This cover closes a mop drive and carries two motors. Origin: the mop axis at the gearcase's underside, z up, in mm.

- Rim at z 13.6, inner wall round circles of radius 21.5 at the origin, 17.0 at (-13.9, -20.6), 13.3 at (-32.4, -25.5), 12.0 at (-38.1, -10.0).
- Screws, 2.2: (-15.5, 18.5), (23.5, 4), (15.5, -18.5), (-49.5, -22.5).
- 2 mm pins at the second and third centres, to z 14.7. Their gears reach z 12.8; the second centre's has a radius of 16.0.
- Drive motor above the fourth: 10 mm boss, two M2.5 screws 16 apart, at 200 degrees.
- Output gear: top z 8.3; its 15.8 mm hub rises to 15.4.
- Lift housing: three 2.2 screws at radius 18.5, at 52, 170 and -66 degrees; spring force up to 5.5 N.
- Lift gearmotor: underside z 18.7, radius 23.5 outward, at -128 degrees. Its crank turns about z 23.7 with a throw of 5.5; the arm lies at radius 13.4 to 15.4, is 3.8 wide at its tip, and needs a zero stop just past its lowest point, on the counterclockwise side seen from above.
- One version has a 9 mm washer at (-20.3, -43.5).

400,000 a year, damp air.

Both motors' positions depend on this plate, so it is moulded in glass-filled nylon, 2 mm thick. A lip inside the wall locates it, and the drive motor's boss sits in a 10.1 mm hole. That keeps its pinion at the right distance from the first gear.

The lift housing's screws need more depth than the plate has. Their three bosses therefore hang down inside, to z 8.6. There they end 0.3 mm above the output gear and also keep it from climbing when the pad is lifted.

The hub passes through a 16.1 mm hole. Two ribs rise to z 18.7 and carry the lift gearmotor from below. A small lug beside the crank's path gives the crank its zero.

A round notch clears the washer. Having it in every cover lets one mould serve both versions.

The part in build123d (millimetres):

```python
"""Mop gear cover."""

import math
from build123d import *

DRAFT = 1
THIN = 2
PLAY = 0.2
SMALL_PILOT, SMALL_CLEAR, SMALL_BOSS = 1.8, 2.5, 5.2  # for 2.2 mm thread-forming screws
SHIFT = 0.3
PINION_18 = (0.5, 18, SHIFT)
FIRST_WHEEL, FIRST_PINION = (0.5, 48, -SHIFT), (0.6, 12, SHIFT)
SECOND_WHEEL, SECOND_PINION = (0.6, 52, -SHIFT), (0.8, 12, SHIFT)
MOP_GEAR = (0.8, 50, -SHIFT)
CASE_H, CASE_WALL, THRUST, GEAR_ROOM = 13.6, 1.8, 0.6, 1  # gearcases stand on z = 0, open toward +z
CASE_TOP = CASE_H + THIN
LOWER_MESH = (2.8, 8.3)
PIN_D = 2
PIN_L = 14
PIN_Z = 0.7
MOTOR_ROOM = 12
LARGE_FACE = dict(shaft=2.3, boss=10, boss_h=2, apart=16, thread=2.5, pitch=0.45, depth=3.6)  # of the drive motor
N20_H = 10
MOP_ARM = 48
MOP_ARM_ANGLE = -115
MOP_LIFT = 9
MOP_EARS = [(-15.5, 18.5), (23.5, 4), (15.5, -18.5), (-49.5, -22.5)]
MOP_SINK = 2
HUB_D = 15.8
LIFT_ANGLE = -128
LIFT_MOTOR_X = 23.5
CRANK_Z = 23.7
LIFT_DISC_D = 26
CRANK_THROW = (MOP_LIFT + MOP_SINK) / 2
LIFT_SCREW_R = 18.5
LIFT_SCREW_ANGLES = (-62, 62, 180)


def polar(r, angle, at=(0, 0)):
    return (at[0] + r * math.cos(math.radians(angle)), at[1] + r * math.sin(math.radians(angle)))


def turned(point, angle, about=(0, 0)):
    x, y = point[0] - about[0], point[1] - about[1]
    return polar(math.hypot(x, y), math.degrees(math.atan2(y, x)) + angle, about)


def bearing(start, end):
    return math.degrees(math.atan2(end[1] - start[1], end[0] - start[0]))


def disc(d, at=(0, 0)):
    return Pos(*at) * Face(Wire.make_circle(d / 2))


def discs(d, places):
    return [disc(d, at) for at in places]


def outline(points, r=0):
    """A polygon with its corners rounded."""
    area = sum(a[0] * b[1] - a[1] * b[0] for a, b in zip(points, [*points[1:], points[0]]))
    face = Face(Wire.make_polygon([(*p, 0) for p in (points if area > 0 else points[::-1])]))
    return face.fillet_2d(r, face.vertices()) if r else face


def rect(x0, x1, y0, y1, r=0):
    return outline([(x0, y0), (x1, y0), (x1, y1), (x0, y1)], r)


def centred(w, h, at=(0, 0), r=0):
    return rect(at[0] - w / 2, at[0] + w / 2, at[1] - h / 2, at[1] + h / 2, r)


def arc(r, a0, a1, at=(0, 0)):
    return Edge.make_three_point_arc(*[(*polar(r, a, at), 0) for a in (a0, (a0 + a1) / 2, a1)])


def closed(edges):
    """The face inside edges that are joined end to start by straight lines."""
    links = [Edge.make_line(a @ 1, b @ 0) for a, b in zip(edges, [*edges[1:], edges[0]]) if (a @ 1 - b @ 0).length > 1e-6]
    face = Face(Wire([*edges, *links]))
    return face if face.normal_at().Z > 0 else -face


def hull(circles, grow=0):
    """The belt line round circles (centre, radius)."""
    outer = [max(circles, key=lambda c: turned(c[0], -a)[0] + c[1]) for a in range(360)]
    ring = [c for k, c in enumerate(outer) if c != outer[k - 1]]
    leave = [bearing(a[0], b[0]) - math.degrees(math.acos((a[1] - b[1]) / math.dist(a[0], b[0]))) for a, b in zip(ring, [*ring[1:], ring[0]])]
    return closed([arc(r + grow, leave[k - 1], leave[k - 1] + (leave[k] - leave[k - 1]) % 360, at) for k, (at, r) in enumerate(ring)])


def prism(sketch, z0, z1, draft=None, on=Plane.XY):
    """Extrudes a sketch from z0 to z1, narrowing toward z1. Walls to 3 mm go without draft."""
    draft = DRAFT * (abs(z1 - z0) > 3) if draft is None else draft
    solids = []
    for face in [f for s in (sketch if isinstance(sketch, list) else [sketch]) for f in s.faces()]:
        solid = Solid.extrude(Pos(0, 0, z0) * face, (0, 0, z1 - z0))
        if draft:
            sides = [f for f in solid.faces() if abs(f.normal_at().Z) < 0.5]
            solid = solid.draft(sides, Plane((0, 0, z0), z_dir=(0, 0, z1 - z0)), draft)
        solids.append(on.location * solid)
    return solids


def pad(sketch, z0, z1, draft=None, on=Plane.XY):
    add(prism(sketch, z0, z1, draft, on))


def pocket(sketch, z0, z1, draft=None, on=Plane.XY):
    add(prism(sketch, z0, z1, draft, on), mode=Mode.SUBTRACT)


def holes(d, places, z0, z1, on=Plane.XY):
    pocket(discs(d, places), z0, z1, 0, on)


def tip_radius(gear):
    module, teeth, shift = gear
    return module * (teeth / 2 + 0.9 + shift)


def spacing(a, b):
    return a[0] * (a[1] + b[1]) / 2


def train(*stages, face=LARGE_FACE):
    """Stages from the output back to the motor, each (wheel, pinion, direction): the centres of all shafts and the room round each."""
    centres = [(0, 0)]
    for wheel, pinion, direction in stages:
        centres.append(polar(spacing(wheel, pinion), direction, centres[-1]))
    radii = [tip_radius(wheel) + GEAR_ROOM for wheel, _, _ in stages] + [MOTOR_ROOM]
    ratio = math.prod(wheel[1] / pinion[1] for wheel, pinion, _ in stages)
    return dict(stages=stages, centres=centres, room=list(zip(centres, radii)), ratio=ratio, across=stages[-1][2] + 90, face=face)


def motor_screws(gears):
    return [polar(s * gears["face"]["apart"] / 2, gears["across"], gears["centres"][-1]) for s in (1, -1)]


MOP_TRAIN = train((MOP_GEAR, SECOND_PINION, -124), (SECOND_WHEEL, FIRST_PINION, -165), (FIRST_WHEEL, PINION_18, 110))
LIFT_SCREWS = [polar(LIFT_SCREW_R, a) for a in LIFT_SCREW_ANGLES]


def case_lid(gears, ears):
    """A gearcase's cover, located by a lip."""
    pins = gears["centres"][1:-1]
    pad([hull(gears["room"], CASE_WALL), *discs(SMALL_BOSS, ears)], CASE_H, CASE_TOP)
    pad([hull(gears["room"], -0.1) - hull(gears["room"], -1.3), *discs(5, pins)], CASE_H, CASE_H - THRUST)
    holes(PIN_D + 0.1, pins, CASE_H - THRUST, PIN_Z + PIN_L + PLAY)
    holes(SMALL_CLEAR, ears, CASE_H, CASE_TOP)


def motor_seat(gears, z):
    holes(gears["face"]["boss"] + 0.1, gears["centres"][-1:], z, z + THIN)
    holes(gears["face"]["thread"] + 0.3, motor_screws(gears), z, z + THIN)


screws = [turned(at, LIFT_ANGLE) for at in LIFT_SCREWS]
with BuildPart() as cover:
    case_lid(MOP_TRAIN, MOP_EARS)
    motor_seat(MOP_TRAIN, CASE_H)
    pad(discs(SMALL_BOSS, screws), CASE_H, LOWER_MESH[1] + 0.3)  # these also keep the gear down
    holes(SMALL_PILOT, screws, CASE_TOP, CASE_H - 3.8)
    pocket([disc(HUB_D + 0.3), disc(9.6, polar(MOP_ARM, MOP_ARM_ANGLE))], CASE_H, CASE_TOP)  # the hub, and a notch for one version's washer
    pad([Rot(0, 0, LIFT_ANGLE) * centred(1.6, 9, (LIFT_MOTOR_X + x, 0)) for x in (1, 7.5)], CASE_TOP, CRANK_Z - N20_H / 2)  # under the lift motor
    pad(Rot(0, 0, LIFT_ANGLE) * centred(THIN, 3, (LIFT_DISC_D / 2 + 1.6, 3.9)), CASE_TOP, CRANK_Z - CRANK_THROW + 0.2)  # the crank finds its zero against this lug

result = cover.part
```
